- Steadies the free end of a pneumatic nailer's handle against the plate from which the nailer hangs on a robot's head.
- Datum: the first of this stay's two M6 threads in the edge of that plate, at (0, 0); the second is at (90, 0). A third M6 thread, at (-23, 0), is for another form of the stay, and stays empty here. The plate is 16 mm thick, centred on this line, and ends at x = 110.
- Handle: a round boss, 22 mm across, with an M8 thread at (18, 226). Its face lies in one plane with the plate's edge.
- The nailer's recoil goes through its own tie rods. The stay holds the 0.6 kg handle and its air hose against shaking at every shot.
- Every gram counts against the robot's payload.
- Sawdust and splinters; 60 a year.

Both seats lie in one plane, so the stay can be a flat plate with no bend to get wrong. It is laser-cut from 3.42 mm aluminium 5052, tumbled and powder-coated.

The handle's shake acts mostly in the plane of the sheet, where a wide plate is stiff. I make it 134 mm wide and 254 mm high, so that it takes both M6 screws, 90 mm apart, and reaches the handle's M8.

The middle does little work. A window of 56 by 124 mm takes out about 63 g and leaves a frame: a 50 mm leg under the handle's screw, a 28 mm leg on the other side, and a 42 mm bridge on top. The window's corners have 12 mm radii, because the plate is shaken at every shot and a sharp corner would start a crack. The holes are plain clearance, 6.6 and 9 mm.

The part in OpenSCAD (millimetres):

```openscad
// Handle stay. The brief's datum lies at (235, -8) here, and the axes point the same way.

$fn = 96;
eps = 0.01;

clear_of_6 = 6.6;
clear_of_8 = 9;
gun_plate_y = [-130, 345];
gun_plate_t = 16;
handle_z = 218;
handle_end = 268;
stay_t = 3.42;

stay_screw_y = [235, 325];
handle_screw = [handle_end - 15, handle_z];
stay_spots = [for (y = stay_screw_y) [y, -gun_plate_t / 2]];

y0 = stay_screw_y[0] - 24;
y1 = gun_plate_y[1];


// A rectangle with corner radius r_low along its y0 side and r_high along its y1 side.
module oblong(x0, x1, y0, y1, r_low, r_high) {
    hull() {
        for (x = [x0 + r_low, x1 - r_low])
            translate([x, y0 + r_low]) circle(r_low);
        for (x = [x0 + r_high, x1 - r_high])
            translate([x, y1 - r_high]) circle(r_high);
    }
}

module pierce(d, spots) {
    for (spot = spots)
        translate([spot[0], spot[1], -eps])
            cylinder(d = d, h = stay_t + 2 * eps);
}

module handle_stay() {
    difference() {
        linear_extrude(stay_t)
            oblong(y0, y1, -gun_plate_t - 4, handle_z + 16, 4, 10);

        translate([0, 0, -eps])
            linear_extrude(stay_t + 2 * eps)
                oblong(y0 + 50, y1 - 28, 68, handle_z - 26, 12, 12);

        pierce(clear_of_6, stay_spots);
        pierce(clear_of_8, [handle_screw]);
    }
}

handle_stay();
```
